In a robot's wrist drive this gear passes the turn from a pinion to the wrist's wheel. Heights are from the floor of the gear room.

- Wheel: 56 teeth, module 1.5, 20°, axis 84 mm away, teeth from 1 to 13.5 mm
- Pinion: 32 teeth, axis 66 mm away on the opposite side, 3.5° off the line, teeth at the same height
- Bearing in the middle: crossed roller, 40 x 65 x 10, from 1 to 11 mm; its inner ring stands still, and its rating is 10.6 kN
- Fixed collar above the bearing: 47 mm across
- Room: 45 mm radius, cover at 14.5 mm
- Wheel torque 55 N·m rated, 130 N·m peak, reversing
- Both meshes are adjusted at assembly to almost no play
- Grease; 1,500 a year

The tooth load enters on one side and leaves on the other, so the bearing carries it twice: 2 × 130 / 0.042 = 6.2 kN at peak, against a rating of 10.6 kN.

The 84 mm distance sets 56 teeth, 87 mm across the tips and 1.5 mm clear of the room. I make the gear 12 mm wide. The rated tooth force of 1,310 N gives about 170 MPa at the root, and the peak about 410 MPa, reversed as each tooth passes both meshes. That calls for tempered 42CrMo4, hobbed and nitrided.

The outer ring turns under its load, so its seat is ground to 64.98 mm and grips it. The seat is 10 mm deep. A 2 mm lip above it, 58 mm inside, holds the ring and clears the fixed collar. Between seat and tooth root the rim is 7.6 mm thick. The teeth are thinned by only 0.01 mm, because the centres are adjustable.

CAD program (build123d, mm):

```python
"""J5 idler. z = 0 is its lower face, 1 mm above the floor of the gear room; z points to the cover."""

from collections import namedtuple
from math import acos, cos, degrees, radians, sin, sqrt, tan
from build123d import *

X = (1, 0, 0)
Y = (0, 1, 0)
BEARING_TIGHT = 0.01
LEAD = 0.6  # lead-in chamfer
PITCH = {3: 0.5, 4: 0.7, 5: 0.8, 6: 1, 8: 1.25, 10: 1.5, 12: 1.75, 16: 2}
KEYWAY = {4: (2.5, 1.8), 5: (3, 2.3), 6: (3.5, 2.8)}  # DIN 6885: depth in the shaft, in the hub
Gear = namedtuple("Gear", "module teeth width thin", defaults=[0.01])  # thin: off each tooth. Meshes on fixed centres have 0.06 to 0.12 of backlash; J5's are set to 0.02
J5_IDLER = Gear(1.5, 56, 12)


def tip(gear):
    return gear.module * (gear.teeth + 2)


def toward(way, at=(0, 0, 0), turn=0):
    """The place at a point whose z points that way."""
    across = Vector(Y if abs(way[0]) > 0.7 else X)
    return Plane(at, x_dir=Vector(way).cross(across).cross(Vector(way)), z_dir=way).location * Rot(0, 0, turn)


def polar(radius, angle, centre=(0, 0)):
    return centre[0] + radius * cos(radians(angle)), centre[1] + radius * sin(radians(angle))


def belt(circles, grow=0):
    """The outline that runs anticlockwise round circles (u, v, r); a negative r is a hollow."""
    rounds = [(Vector(u, v), r + grow) for u, v, r in circles]
    normals = []
    for (a, ra), (b, rb) in zip(rounds, rounds[1:] + rounds[:1]):
        along, lean = (b - a).normalized(), (ra - rb) / (b - a).length
        normals.append(along * lean + Vector(along.Y, -along.X) * sqrt(1 - lean * lean))
    edges = []
    for k, ((a, ra), (b, rb)) in enumerate(zip(rounds, rounds[1:] + rounds[:1])):
        come, go = normals[k - 1], normals[k]
        edges += [Edge.make_tangent_arc(a + come * ra, Vector(-come.Y, come.X), a + go * ra), Edge.make_line(a + go * ra, b + go * rb)]
    return Face(Wire(edges))


def prism(plane, circles, start, end, grow=0):
    return Solid.extrude(plane(start) * belt(circles, grow), plane(end).origin - plane(start).origin)


def turned(profile, place=Location()):
    """A body of revolution from corners (r, z[, fillet radius])."""
    with BuildPart() as body:
        with BuildSketch(Plane.XZ) as section:
            Polygon(*[p[:2] for p in profile], align=None)
            for r, z, *radius in profile:
                if radius:
                    fillet(section.vertices().sort_by_distance((r, z))[0], radius[0])
        revolve(axis=Axis.Z)
    return body.part.transform_shape(Matrix(place.wrapped.Transformation())) if place != Location() else body.part


def block(x, y, z):
    return Solid.make_box(x[1] - x[0], y[1] - y[0], z[1] - z[0], Plane((x[0], y[0], z[0])))


def stepped(outside, inside=(), edge=LEAD):
    """The corners (r, z) of a turned piece. outside, inside: (diameter, from, to[, a cone's last diameter]) in rising z; proud edges are chamfered."""
    def run(steps, out):
        points, ends = [], [(d, *cone) if cone else (d, d) for d, a, b, *cone in steps]
        for k, ((d, e), (_, a, b, *cone)) in enumerate(zip(ends, steps)):
            drop = [out * (own - ends[n][n < k]) / 2 if 0 <= n < len(steps) else 3 * edge for own, n in ((d, k - 1), (e, k + 1))]
            first, last = (min(edge, (b - a) / 4) if fall > 2 * edge and not cone else 0 for fall in drop)
            points += [(d / 2 - out * first, a), (d / 2, a + first), (e / 2, b - last), (e / 2 - out * last, b)]
        return list(dict.fromkeys(points))
    return run(outside, 1) + (run(inside, -1)[::-1] if inside else [(0, outside[-1][2]), (0, outside[0][1])])


Facing = namedtuple("Facing", "name way x y z")  # the box of stock that comes off
Pocket = namedtuple("Pocket", "name way plane circles floor top")
Ledge = namedtuple("Ledge", "name way plane circles floor top width")  # a flat round an island
Seat = namedtuple("Seat", "name way points d depth lead", defaults=[0])  # points on its floor; with a lead-in it is a fit
Bore = namedtuple("Bore", Seat._fields, defaults=[0])  # finishes a seat that was roughed from the other side
BackFace = namedtuple("BackFace", Pocket._fields)  # a flat under a wall, cut through a hole in its middle


def drilling(holes):
    """The drill's diameter, and the depth to which it is full."""
    if holes.kind == "tap":
        pitch = holes.pitch or PITCH[holes.d]
        return holes.d - pitch, holes.depth + 2 * pitch
    return (round(holes.d) - 0.15, holes.depth + 0.6) if holes.kind == "ream" else (holes.d, holes.depth)


def cutters(feature):
    """The solids that a feature takes away."""
    if isinstance(feature, Facing):
        return [block(feature.x, feature.y, feature.z)]
    if isinstance(feature, (Pocket, BackFace)):
        return [prism(*feature[2:6])]
    if isinstance(feature, Ledge):
        return [prism(*feature[2:7]) - prism(*feature[2:6])]
    r, depth = feature.d / 2, feature.depth
    if isinstance(feature, (Seat, Bore)):
        profile = [(0, 0), (r, 0), *([(r, depth - feature.lead)] if feature.lead else []), (r + feature.lead, depth), (0, depth)]
    elif feature.through:
        profile = [(0, -depth), (r, -depth), (r, 0), (0, 0)]
    else:
        (drill, full), tapped = drilling(feature), feature.kind == "tap"
        tip = full + drill / 2 / tan(radians(feature.point / 2))
        profile = [(0, -tip), *([(drill / 2, -full), (drill / 2, -depth)] if tapped else []), (r, -depth if tapped else -full), (r, 0), (0, 0)]
    cutter = turned(profile)
    return [toward(feature.way, point) * cutter for point in feature.points]


def machine(*setups):
    """Cuts the features of each set-up from the part that is being built."""
    for setup in setups:
        for feature in setup:
            add(cutters(feature), mode=Mode.SUBTRACT, clean=False)


IDLER_BEARING = (40, 65, 10)
Round = namedtuple("Round", "outside inside", defaults=[()])  # steps (diameter, from, to)
PRESSURE_ANGLE = 20


def cut_teeth(gear, start=0):
    """Involute gaps; a tooth stands on +x."""
    pitch = gear.module * gear.teeth / 2
    base, root, top = pitch * cos(radians(PRESSURE_ANGLE)), pitch - 1.25 * gear.module, pitch + 1.1 * gear.module

    def flank(r):
        roll = [degrees(tan(a) - a) for a in (acos(min(base / r, 1)), radians(PRESSURE_ANGLE))]
        return polar(r, 90 / gear.teeth + degrees(gear.thin / (2 * pitch)) + roll[0] - roll[1])
    foot = max(base, root)
    curve = [flank(foot + (top - foot) * part) for part in (0, 0.12, 0.35, 0.65, 1)]
    with BuildSketch() as gap:
        with BuildLine():
            ThreePointArc(*curve[:3])
            ThreePointArc(*curve[2:])
            Line(flank(top), (top + gear.module, 0))
            Polyline(*[flank(foot)] * (foot > root), flank(root), (flank(root)[0], 0))
            mirror(about=Plane.XZ)
        make_face()
    cutter = Solid.extrude(gap.face(), (0, 0, gear.width))
    add([Pos(0, 0, start) * Rot(0, 0, 360 * (k + 0.5) / gear.teeth) * cutter for k in range(gear.teeth)], mode=Mode.SUBTRACT)


def cut_keyway(bore, key, start, end):
    add(block((0, bore / 2 + KEYWAY[key][1]), (-key / 2, key / 2), (start, end)), mode=Mode.SUBTRACT)


def turned_piece(shape, *setups, gear=None, start=0, key=0):
    with BuildPart() as piece:
        add(turned(stepped(*shape)))
        if gear:
            cut_teeth(gear, start)
        if key:
            cut_keyway(shape.inside[0][0], key, 0, gear.width)
        machine(*setups)
    return piece.part


IDLER_SEAT = IDLER_BEARING[1] - 2 * BEARING_TIGHT  # N6, as the outer ring turns under its load
IDLER_BLANK = Round([(tip(J5_IDLER), 0, J5_IDLER.width)], [(IDLER_SEAT, 0, IDLER_BEARING[2]), (58, IDLER_BEARING[2], J5_IDLER.width)])

result = turned_piece(IDLER_BLANK, gear=J5_IDLER)
```
